- Swinging arm that holds one driven wheel of an indoor robot. One design serves all four corners, left and right.
- Datum: pivot axis; x toward the wheel, y up.
- Pivot: 16 mm pin in two flanged bushes, 20 mm outside, flanges 1 mm. Side plates stand 28.2 mm apart; a 1 mm shim and 0.2 mm of play go in as well.
- Gearmotor at x = 105: pilot 60 mm, 24 long; four M6 on a 70 mm circle; body 80 mm across.
- Chassis plate 87 mm above the pivot. A urethane stop with M6 stud, 20 mm across, meets it at x = 138; it is 10 mm thick at the rear, 5 at the front.
- At x = 172, y = 29 a spring or cushion bears down, and a 10 mm rod passes through with room to tilt.
- Wheel load 790 N, at worst 1,580 N.
- Room: x to 200, y down to -45.
- 240 a year.

Everything lies in one plane, so the carrier is a profile milled from 25 mm 6061-T6 plate and anodised. That thickness fills the side plates' gap after flanges, shim and play, and bears the gearmotor's pilot over its whole length. It is symmetrical through its thickness, so it fits left and right.

A horn rises to y = 77.2 at x = 138. With the 10 mm stop this leaves 0.2 mm of squeeze at the rear; with the 5 mm stop, 4.8 mm of free travel at the front. An M6 thread takes the stud.

The lug at x = 172 is 17 mm deep, with a 14 mm hole so that the rod can tilt. At the front it bears 1,580 x 105 / 172 = 965 N. At its root, 25 mm back, that gives 20 MPa.

The profile leaves at least 10 mm outside the 60 mm bore. Inner corners of 7 mm radius and more suit a plain end mill.

The model, in CadQuery:

```python
"""Wheel carrier. x from the pivot to the spring, y up, z along the axle."""

import cadquery as cq

SKIN = 2  # every cover, door and panel
PLATE = 6  # chassis plates
BASE_TOP = 170
CHASSIS_TOP = BASE_TOP - SKIN
CHASSIS_UNDER = CHASSIS_TOP - PLATE
WHEEL_D = 150
AXLE_Z = WHEEL_D / 2
GEARHEAD = 80
GEARHEAD_PILOT = 60
GEARHEAD_CIRCLE = 70
CARRIER_T = 25
CARRIER_ARM = 105
SPRING_ARM = 172
LUG_Z = (12, 29)
BUSH_D = 20
BUFFER_T = 10
BUFFER_STUD = 10
BUFFER_ARM = 138
BUFFER_SQUEEZE = 0.2
ROD_BORE = 14
PITCH = {2: 0.4, 3: 0.5, 4: 0.7, 5: 0.8, 6: 1, 8: 1.25, 10: 1.5}
CLEAR = {2: 2.4, 3: 3.4, 4: 4.5, 5: 5.5, 6: 6.6, 8: 9, 10: 11}


def tapped(origin, m, depth):
    """Cutter for a blind thread along -y, with the tap drill's run-out and point."""
    core, floor = m - PITCH[m], -depth - 2 * PITCH[m]
    return (
        cq.Workplane("XY", origin=origin)
        .polyline([(0, 0), (m / 2, 0), (m / 2, -depth), (core / 2, -depth), (core / 2, floor), (0, floor - 0.3 * core)])
        .close()
        .revolve(360, (0, 0), (0, 1))
    )


HORN = CHASSIS_UNDER - AXLE_Z - BUFFER_T + BUFFER_SQUEEZE

horn_x, edge, lug = BUFFER_ARM + 12, GEARHEAD / 2, SPRING_ARM + 16

# x, y and corner radius
outline = [
    (-19, -19, 18),
    (CARRIER_ARM - edge, -edge, 20),
    (horn_x - 3, -edge, 12),
    (horn_x - 3, LUG_Z[0], 7),
    (lug, LUG_Z[0], 2),
    (lug, LUG_Z[1], 2),
    (horn_x, LUG_Z[1], 7),
    (horn_x, HORN, 1),
    (BUFFER_ARM - 12, HORN, 2),
    (BUFFER_ARM - 24, edge + 2, 12),
    (CARRIER_ARM - edge, edge + 2, 20),
    (-19, 19, 18),
]

carrier = cq.Workplane("XY").polyline([(x, y) for x, y, r in outline]).close().extrude(CARRIER_T)
for x, y, r in outline:
    carrier = carrier.edges("|Z").edges(cq.selectors.NearestToPointSelector((x, y, CARRIER_T / 2))).fillet(r)

bush = cq.Workplane("XY").circle(BUSH_D / 2).extrude(CARRIER_T)
pilot = cq.Workplane("XY", origin=(CARRIER_ARM, 0, 0)).circle(GEARHEAD_PILOT / 2).extrude(CARRIER_T)
gearhead_holes = (
    cq.Workplane("XY", origin=(CARRIER_ARM, 0, 0))
    .polarArray(GEARHEAD_CIRCLE / 2, 45, 360, 4)
    .circle(CLEAR[6] / 2)
    .extrude(CARRIER_T)
)
rod_hole = (
    cq.Workplane("XZ", origin=(SPRING_ARM, LUG_Z[1], CARRIER_T / 2))
    .circle(ROD_BORE / 2)
    .extrude(LUG_Z[1] - LUG_Z[0])
)
buffer_seat = tapped((BUFFER_ARM, HORN, CARRIER_T / 2), 6, BUFFER_STUD + 2)

result = carrier.cut(bush).cut(pilot).cut(gearhead_holes).cut(rod_hole).cut(buffer_seat)
```
